All air from a ventilated gas cabinet, 0.30 m³/s, leaves through one round outlet on its roof, onto which the site pushes a duct for a 152 mm outside diameter; 200 are needed a year, indoors. The outlet sits in a 152.2 mm hole in the 3 mm mild steel roof, and with heights taken from the roof's underside it carries a suction tap with an 8 mm spigot at 33 mm on the front, a gas detector's socket with a 24 mm spigot at 118 mm on the right, a damper clamp's post with a 12 mm spigot at 183 mm on the right, and two damper bushes with 12 mm spigots at 223 mm, left and right. The damper is a 144 mm disc that turns 90° about the bushes' axis and must not strike the duct, and the bushes are 16 mm in diameter outside.

The outside diameter is given, so the wall decides how fast the air goes. With 1.5 mm the bore is 149 mm, and 0.30 m³/s passes its 0.0174 m² at 17 m/s.

I saw the collar from mild steel tube and drill it. A rolled sheet would add a seam for us to weld and grind flush. The same steel as the roof can be welded to it all round and coated with it.

The length follows from the damper. Wide open, the disc reaches 72 mm above its axis, to 295 mm, so a 300 mm tube keeps it clear of the duct. Above the bushes, 69 mm of plain tube remains for the duct to slide over.

The holes are 0.2 mm larger than the spigots, which locate the fittings for welding. The two bush holes are drilled on one line across the tube, since one shaft runs through both. Tap and detector lie below the open disc, so the air passes them first.

The model, in build123d:

```python
"""Exhaust collar."""

from build123d import *

WALL = 3
THIN = 1.5
SEAM = 0.2  # by which each hole is larger than its spigot
BODY_H = 1900
CEILING = BODY_H - WALL
COLLAR_D = 152
COLLAR_H = 300
DAMPER_Z = 2120
BUSH_SPIGOT = 12
QUADRANT_R = 40
DETECTOR_Z = 2015
SAMPLE_SPIGOT = 24
FLOW_TAP_Z = 1930
FLOW_TAP_SPIGOT = 8
MIDDLE = ((0, 0),)


def boss(d, z0, z1, at=MIDDLE, on=Plane.XY, mode=Mode.ADD):
    with BuildSketch(on.offset(z0)) as outline:
        with Locations(*at):
            Circle(d / 2)
    extrude(outline.sketch, amount=z1 - z0, dir=on.z_dir, mode=mode)


def drill(d, z0, z1, at=MIDDLE, on=Plane.XY):
    boss(d, z0, z1, at, on, Mode.SUBTRACT)


with BuildPart() as collar:
    boss(COLLAR_D, 0, COLLAR_H)
    drill(COLLAR_D - 2 * THIN, 0, COLLAR_H)
    drill(BUSH_SPIGOT + SEAM, -COLLAR_D, COLLAR_D, [(0, DAMPER_Z - CEILING)], Plane.YZ)
    drill(FLOW_TAP_SPIGOT + SEAM, 0, COLLAR_D, [(0, FLOW_TAP_Z - CEILING)], Plane.XZ)
    drill(BUSH_SPIGOT + SEAM, 0, COLLAR_D, [(0, DAMPER_Z - QUADRANT_R - CEILING)], Plane.YZ)
    drill(SAMPLE_SPIGOT + SEAM, 0, COLLAR_D, [(0, DETECTOR_Z - CEILING)], Plane.YZ)

result = collar.part
```
